This tray is the clean side of a trimmer engine's air cleaner. Coordinates start at the crank's middle: x outward through the carburettor, y up, z toward the clutch.
- Carburettor face at x = 80: 11 mm bore at (y 49, z 0), M5 screws at z = ±15.5. Flanged steel sleeves, 7 mm across and 2.5 long, take their force.
- Foam filter, 10 mm thick, y 14.4 to 97.6, z −53.6 to 25.6, with a 13 mm hole at (70, −24) that grips the choke lever's hub. The cover presses its edge from x = 101.5 and wants it squeezed by about 30 per cent.
- The cover meets the tray at x = 92, on an outline y 12 to 100, z −56 to 28. One 4.2 mm screw at (70, −24) holds it, seated at x = 101.5.
- A choke lever turns 30° about that screw: hub 13.5 mm outside, 8.6 bore; its 6 mm wide handle leaves at the −z side. The tray stops it at both ends, and no dust may enter there.
- Engine vibration; 60,000 a year.

Loads are light, so PP will do, injection moulded and parted at the rim. The floor is 2.5 mm thick, the length of the steel sleeves; these carry the screws' force, under which PP alone would creep.

To squeeze 10 mm of foam by 30 per cent against a ledge at x = 101.5, the tray needs a lip at 94.5. It stands 2.5 mm above the rim and also locates the cover. Six 4 mm pins reach x = 93 and keep the foam's middle off the choke.

An 8.4 mm post rises from the floor to x = 101.5. It is the lever's axle outside and holds the cover's screw in a 3.5 mm pilot hole.

The handle needs a slot through the side. Two walls follow the edges of its sweep up to the lip's height, where the foam lies on them. They stop the handle at both ends and, with the hub, part the slot from the clean air. The hub needs 0.2 mm of play or more in its hollow. By itself, this play leaves an open slit where each wall meets the hub, 12 mm high, 0.2 mm wide at the floor and 0.4 at the lip: about 7 mm² in all, through which dust gets past the foam. So each wall has a block at the hub, on its clean side, 7 mm wide, with an upright groove that faces the hub, 3 mm wide and 3 deep, open at the top. A felt strip, 3 x 4 x 12 mm, is pushed into each groove once the lever is in place. Between the groove's back and the hub it finds 3.25 mm at the floor and 3.5 at the lip, so it is squeezed by 0.5 mm or more and bears on the hub from floor to lip. A dust test must judge that seal.

CAD program (CadQuery, mm):

```python
"""Air box. Spots are (y, z) of the engine; its z is the engine's x."""

from math import cos, radians, tan
import cadquery as cq

WALL = 2.5  # the floor's thickness
INTAKE_Y = 49
PORT_SCREW = 15.5
AIR_X = 80
AIR_RIM = 92
AIR_BOX, AIR_POST, CHOKE_SWING = (12, 100, -56, 28), (70, -24), 30  # (y0, y1, z0, z1), (y, z)
FILTER_X = 93
AIR_LIP = 94.5
AIR_LEDGE = 101.5
SEALS = (200, 340)  # directions from the post to the felt strips, which bear on the choke lever's hub


def level(z):
    return cq.Workplane("XY", origin=(0, 0, z))


def air_outline(z, r, inset=0):
    y0, y1, z0, z1 = AIR_BOX
    outline = cq.Sketch().rect(y1 - y0 - 2 * inset, z1 - z0 - 2 * inset).vertices().fillet(r)
    return cq.Workplane("XY", origin=((y0 + y1) / 2, (z0 + z1) / 2, z)).placeSketch(outline)


def choke_sweep(half, reach):
    """What a bar, half wide to each side, sweeps as it swings with the choke's handle."""
    (y, z), root, spread = AIR_POST, half / cos(radians(CHOKE_SWING / 2)), reach * tan(radians(CHOKE_SWING / 2))
    return [(y - root, z), (y - root - spread, z - reach), (y + root + spread, z - reach), (y + root, z)]


def seal_bar(angle, reach, width):
    """Outline of a bar on the floor, from the post's middle toward a felt strip."""
    return level(floor).transformed(rotate=(0, 0, angle), offset=(*AIR_POST, 0)).center(reach / 2, 0).rect(reach, width)


floor = AIR_X + WALL
depth = AIR_LIP - floor

box = air_outline(AIR_RIM, 16).extrude(AIR_X - AIR_RIM, taper=2)
box = box.union(air_outline(AIR_RIM, 13.4, 2.6).extrude(AIR_LIP - AIR_RIM, taper=1))
box = box.cut(air_outline(AIR_LIP, 12.1, 3.9).extrude(-depth, taper=0.6))

# these walls stop the handle and keep its slot from the clean side
box = box.union(level(floor).polyline(choke_sweep(5.2, 29)).close().extrude(depth, taper=0.6))
for angle in SEALS:  # blocks that hold the felt strips
    box = box.union(seal_bar(angle, 12, 7).extrude(depth, taper=0.6))
box = box.cut(level(floor).polyline(choke_sweep(3, 34)).close().extrude(depth, taper=-0.6))

box = box.cut(level(floor).pushPoints([AIR_POST]).circle(13.9 / 2).extrude(depth, taper=-0.52))
for angle in SEALS:  # grooves for felt 3 x 4 x 12, open toward the hub and at the top
    box = box.cut(seal_bar(angle, 10, 3).extrude(depth, taper=-0.6))
box = box.union(level(floor).pushPoints([AIR_POST]).circle(8.4 / 2).extrude(AIR_LEDGE - floor, taper=0.6))
box = box.cut(level(AIR_LEDGE).pushPoints([AIR_POST]).circle(3.5 / 2).extrude(floor + 2 - AIR_LEDGE, taper=0.6))

# the filter lies on these
box = box.union(
    level(floor)
    .pushPoints([(26, -42), (26, -14), (26, 14), (48, -42), (86, 14), (88, -34)])
    .circle(4 / 2)
    .extrude(FILTER_X - floor, taper=1)
)

box = box.cut(level(AIR_X).pushPoints([(INTAKE_Y, 0)]).circle(11 / 2).extrude(WALL))
box = box.cut(
    level(AIR_X)
    .pushPoints([(INTAKE_Y, PORT_SCREW), (INTAKE_Y, -PORT_SCREW)])
    .circle(7.1 / 2)
    .extrude(WALL)
)

result = box
```
